The camera of a small drone lies in a trough in the nose and must be held down so that the picture doesn't shake.

Sizes in mm from the ground under the aircraft's middle; nose toward -y, z up.

- Camera's holder: a block 10 x 10 and 5 deep, looking 12° down. Its upper face is 10 wide about x = 0 and rises from z 27.85 at y -73.05 to z 28.9 at y -68.15. Ribs under it carry it, and it is glued to the shell.
- Two posts at x ±7.6, y -69.5, 3.6 across, tips at z 29.3, drilled for 1.7 x 6 tapping screws with 3.2 heads.
- The camera weighs 2.5 g; a hard landing is 10 times gravity.
- A flat flex leaves the holder's back and must stay free.
- It is fitted from above. Yearly need: 50,000.

The load is tiny, 0.25 N, so fit matters here and strength doesn't. A small PC-ABS moulding does it, and its shape can take up the camera's tilt.

It is a strap with round ends, 6 mm wide and 1.3 thick, from post to post. The screws pass through 2.0 mm holes and leave 4.7 mm in the posts. The strap lies flat on the posts at z 29.3, while the holder's face slopes beneath it, 0.4 to 1.4 mm lower. A flat strap would never touch it.

So two short ribs, 1 mm wide at the foot and 3 mm either side of the middle, reach down from the strap and end on the holder's own 12° slope. They are drawn to touch it along about 3.4 mm, without squeeze. Moulding scatter of 0.1 mm can leave a gap there, so it is the glue that keeps the camera from nodding. Should the glue let go, the strap still keeps the camera from lifting out, but not from shaking or from sliding along its slope. The strap and its ribs end forward of y -66, so the flex behind the holder stays free. The sides have 1° of draft, and everything draws straight up and down.

CAD program (CadQuery, mm):

```python
"""Camera bracket. A strap across the camera's holder, on two posts."""

import math
import cadquery as cq

DRAFT = 1                       # degrees on bosses and ribs
CLEAR_D = 2.0
RIB_T = 1
CAMERA_AT, CAMERA_TILT = (0, -81.2, 21), 12     # where its axis leaves the chin; degrees below level
CAMERA_BACK, BARREL, HOLDER = 1.4, (8, 8), (10, 5)      # behind the skin; lens barrel and holder, across and long
CAMERA_SCREWS, CLAMP_Z, CLAMP_T = [(7.6, -69.5), (-7.6, -69.5)], 29.3, 1.3


def tan(a):
    return math.tan(math.radians(a))


def rib(x, y, z0, z1, length, width, draft=DRAFT):
    """A rib, pad or slot with draft: length by width at z0, larger toward z1."""
    more = 2 * abs(z1 - z0) * tan(draft)
    return (
        cq.Workplane("XY", origin=(x, y, z0))
        .rect(length, width)
        .workplane(offset=z1 - z0)
        .rect(length + more, width + more)
        .loft(ruled=True)
    )


(x, y), _ = CAMERA_SCREWS
holder = (
    cq.Workplane("XY")
    .box(HOLDER[0] + 4, 12, 12, centered=False)
    .translate((-HOLDER[0] / 2 - 2, CAMERA_BACK + BARREL[1] - 4, HOLDER[0] / 2 - 12))
    .rotate((0, 0, 0), (1, 0, 0), CAMERA_TILT)
    .translate(CAMERA_AT)
)
bracket = (
    cq.Workplane("XY", origin=(0, y, CLAMP_Z))
    .slot2D(2 * x + 6, 6)
    .extrude(CLAMP_T, taper=DRAFT)
    .faces(">Z")
    .workplane(origin=(0, 0, 0))
    .pushPoints(CAMERA_SCREWS)
    .hole(CLEAR_D)
)
for sx in (1, -1):
    bracket = bracket.union(rib(sx * 3, y - 0.8, CLAMP_Z - 2.5, CLAMP_Z + 0.1, RIB_T, 3.4).cut(holder))

result = bracket
```
